On the 1.0 mm knurled steel shaft of a small motor, a pinion has to drive the crown wheel of a quadcopter's rotor. The wheel is acetal and has 37 teeth of module 0.4 at 20°, between radii of 7.2 and 8.0 mm. With the motor's axis as datum, the wheel's tooth tips lie 1.36 mm above it and the roots 2.3 mm. The shaft stands 4.5 mm out of the motor, whose nose takes up the first 0.5 mm, and the teeth pass between 1.6 and 2.4 mm from its face. At full throttle the motor turns at 35,400 rpm and the rotor must turn at 7,650. The highest torque on the pinion is 3.5 N mm, for a moment when the rotor jams. It runs dry in an arm that gets warm, and 800,000 are needed a year.

35,400 to 7,650 rpm is 4.63 to 1, so 37 teeth call for 8. With so few, the roots become thin; a profile shift of 0.25 modules thickens them. The tip radius is 2.1 mm, which gives 0.74 mm of working depth and 0.2 mm of clearance at the wheel's roots.

PA6 runs quietly against acetal without grease, and moulds with all teeth in one half of the tool. At 3.5 N mm a tooth loaded at its tip carries 1.67 N. Over the 0.8 mm of engaged width and a root 0.53 mm thick that is about 43 MPa, which nylon bears only as a short peak.

Only 0.8 mm of the length meshes, but the pinion is 3 mm long for its grip on the shaft. The bore is 0.99 mm, so the knurl bites by 0.01 mm, with 0.64 mm of nylon left under the tooth roots.

The part in build123d (millimetres):

```python
"""Pinion."""

import math
from build123d import *

BITE = 0.01  # interference under a knurl, as a share of the diameter
MOTOR_SHAFT = 1.0
MODULE = 0.4
PRESSURE_ANGLE = 20
PINION_TEETH = 8
PINION_SHIFT = 0.25
PINION_L = 3.0


def polar(centre, radius, angle):
    return (centre[0] + radius * math.cos(math.radians(angle)), centre[1] + radius * math.sin(math.radians(angle)))


PINION_R = MODULE * (PINION_TEETH / 2 + PINION_SHIFT)


def pinion_half_angle(radius):
    """Half of a pinion tooth at a radius, in radians."""
    involute = lambda angle: math.tan(angle) - angle
    pressure = math.radians(PRESSURE_ANGLE)
    base = MODULE * PINION_TEETH / 2 * math.cos(pressure)
    return (math.pi / 2 + 2 * PINION_SHIFT * math.tan(pressure)) / PINION_TEETH + involute(pressure) - involute(math.acos(min(base / radius, 1)))


PINION_BASE_R = MODULE * PINION_TEETH / 2 * math.cos(math.radians(PRESSURE_ANGLE))

root, tip = PINION_R - 1.4 * MODULE, PINION_R + MODULE
flank_at = lambda radius, way: polar((0, 0), radius, way * math.degrees(pinion_half_angle(radius)))
with BuildSketch() as tooth:
    with BuildLine():
        for way in (1, -1):
            Line(flank_at(root - 0.2, way), flank_at(PINION_BASE_R, way))
            ThreePointArc(*[flank_at(r, way) for r in (PINION_BASE_R, (PINION_BASE_R + tip) / 2, tip)])
        for radius in (root - 0.2, tip):
            Line(flank_at(radius, 1), flank_at(radius, -1))
    make_face()
with BuildPart() as pinion:
    with BuildSketch():
        Circle(root)
        with PolarLocations(0, PINION_TEETH):
            add(tooth.sketch)
        Circle(MOTOR_SHAFT * (1 - BITE) / 2, mode=Mode.SUBTRACT)
    extrude(amount=PINION_L)

result = pinion.part
```
